- One of two halves that clamp an aircraft's leg to its landing skid.
- Datum: the crossing of the two tube axes. The skid, 10 mm in diameter, runs along x. The leg, 16 mm in diameter, runs along +y, and its end stands at y = 13 mm. Both axes lie in the joint plane, z = 0.
- The opposite half brings three M2.5 screws, at (±12.4, 22.5) and (0, 9.3). They end here in self-locking nuts 5 mm across flats and 2.75 mm high. The tips reach z = 5.4 mm on the upper two screws and z = 9 mm on the lower one.
- Foam sleeves on the skid begin at x = ±20.3 mm.
- A landing puts 82 N on the skid at 67 mm to each side, and 164 N into the leg.
- The tubes are carbon and must not be crushed or turn.
- Owners take it apart to change a leg.
- 8,000 a year.

Two tubes meeting at right angles need a hollow shape that opens, so I split it through both axes. Each half then leaves its mould straight. Glass-filled polyamide gives the stiffness.

The shell is 2 mm thick round each tube: 14 mm across on the skid and 20 mm on the leg, with a 3 mm blend between them. It is 40 mm long, just short of the sleeves, and grips the leg over 14 mm. The joint face stands back 0.2 mm from the axes. The halves therefore never meet, and the screws draw them onto the tubes.

The lower screw passes between the skid and the leg's end. An 8.4 mm wide web fills that space beneath it, so tightening does not bend the shell. The upper two sit in lugs beside the leg.

Hexagonal pockets, 5.2 mm across flats, stop the nuts from turning, so one key undoes the joint.

The part in build123d (millimetres):

```python
"""Tee outer. The half with the nuts' pockets."""

import math
from build123d import *

DRAFT = 0.7
SIDES = (1, -1)
M25_HOLE = 2.7
M25_NUT_AF = 5
SKID_D = 10
LEG_D = 16
TEE_L, TEE_BARREL_D, TEE_D, TEE_H, TEE_SEAT, TEE_GAP = 40, 14, 20, 27, 13, 0.4  # the gap lets the screws draw both halves onto the tubes
TEE_LUG_X, TEE_LUG_Y, TEE_LUG_W, TEE_LUG_H = 12.4, 22.5, 8, 4.6
TEE_BOLT_Y, TEE_BOLT_H, TEE_NUT_SEAT, TEE_LUG_SEAT = 9.3, 9, 5.8, 2.4
TEE_BLEND = 3
TEE_WEB = 8.4  # joins the bolt's seat to the shell and to the skid's wall


def tan(degrees):
    return math.tan(math.radians(degrees))


def outline(points, radius=0):
    """A polygon with rounded corners."""
    area = sum(a[0] * b[1] - b[0] * a[1] for a, b in zip(points, [*points[1:], points[0]]))
    with BuildSketch() as shape:
        Polygon(*(points if area > 0 else points[::-1]), align=None)
        if radius:
            fillet(shape.vertices(), radius)
    return shape.sketch


def rectangle(width, length, radius, at=(0, 0)):
    with BuildSketch() as shape:
        with Locations(at):
            RectangleRounded(width, length, radius)
    return shape.sketch


def turned(points, axis=Axis.Z):
    """A solid of revolution from (radius, height) points."""
    with BuildPart() as solid:
        with BuildSketch(Plane.XZ if axis == Axis.Z else Plane.XY):
            add(outline([p[::-1] for p in points] if axis == Axis.X else points))
        revolve(axis=axis)
    return solid.part


def pin(diameter, start, end, at=(0, 0), angle=DRAFT):
    """A round core or boss along z, of that diameter at start, narrowing toward end."""
    far = diameter / 2 - abs(end - start) * tan(angle)
    return turned([(0, start), (diameter / 2, start), (far, end), (0, end)]).moved(Pos(*at))


def drafted(sketch, start, end, angle=DRAFT):
    """A sketch drawn along z from start to end, narrowing as it goes."""
    way = (0, 0, math.copysign(1, end - start))
    with BuildPart() as solid:
        with BuildSketch(Plane.XY.offset(start)):
            add(sketch)
        extrude(amount=abs(end - start), dir=way)
        if angle:
            draft([f for f in solid.faces() if abs(f.normal_at().Z) < 0.5], Plane((0, 0, start), z_dir=way), angle)
    return solid.part


def nut_pocket():
    with BuildSketch() as pocket:
        RegularPolygon((M25_NUT_AF + 0.2) / 2, 6, major_radius=False, rotation=30)
    return pocket.sketch


TEE_SCREWS = [(side * TEE_LUG_X, TEE_LUG_Y) for side in SIDES]
LUG_NUTS = [Pos(*at, TEE_LUG_SEAT) for at in TEE_SCREWS]
TEE_NUT = Pos(0, TEE_BOLT_Y, TEE_NUT_SEAT) * Rot(0, 0, 30)  # a flat toward each tube


def tee_room():
    """The seats of both tubes, and a pocket on each side of the web between them."""
    r = LEG_D / 2
    with BuildPart() as room:
        add(turned([(0, SKID_D / 2 + 1.6), (r - 2.2, SKID_D / 2 + 1.9), (r - 1.4, TEE_SEAT - 0.06), (r, TEE_SEAT), (r, 2 * TEE_H), (0, 2 * TEE_H)], Axis.Y))
        add(drafted(rectangle(TEE_WEB, TEE_SEAT, 0.6, (0, TEE_SEAT / 2)), r, -r, 1), mode=Mode.SUBTRACT)
        Cylinder(SKID_D / 2, 2 * TEE_L, rotation=(0, 90, 0))
    return room.part


def tee_half():
    """x along the skid, y up the leg; the face at z = TEE_GAP / 2 looks toward the other half, TEE_GAP away. End faces are slightly conical, for draft."""
    r, low = TEE_D / 2, TEE_GAP / 2
    with BuildPart() as half:
        add(turned([(0, -TEE_L / 2 + 0.4), (TEE_BARREL_D / 2, -TEE_L / 2), (TEE_BARREL_D / 2, TEE_L / 2), (0, TEE_L / 2 - 0.4)], Axis.X))
        add(turned([(0, -0.5), (TEE_BARREL_D / 2 - 0.3, -0.5), (r, SKID_D / 2), (r, TEE_H), (0, TEE_H - 0.6)], Axis.Y))
        with BuildSketch(Plane.YZ):  # the upright thins down to the barrel
            add(outline([(-1, TEE_BARREL_D / 2 + 0.05), (TEE_SEAT + 1, r + 0.2), (-1, r + 0.2)]))
        extrude(amount=TEE_L, both=True, mode=Mode.SUBTRACT)
        split(bisect_by=Plane.XY.offset(low))
        fillet(half.edges().filter_by(GeomType.BSPLINE), TEE_BLEND)
        add([drafted(rectangle(TEE_LUG_W, TEE_LUG_W, 2.6, at), low, TEE_LUG_H, 1.5) for at in TEE_SCREWS])
        add(pin(8, low, TEE_BOLT_H, (0, TEE_BOLT_Y), 1.5))
        add(tee_room(), mode=Mode.SUBTRACT)
        add([pin(M25_HOLE, -1, r + 1, at, 0) for at in (*TEE_SCREWS, (0, TEE_BOLT_Y))], mode=Mode.SUBTRACT)
    return half.part


with BuildPart() as half:
    add(tee_half())
    with Locations(*LUG_NUTS, TEE_NUT):
        add(drafted(nut_pocket(), 0, 5, -1), mode=Mode.SUBTRACT)

result = half.part
```
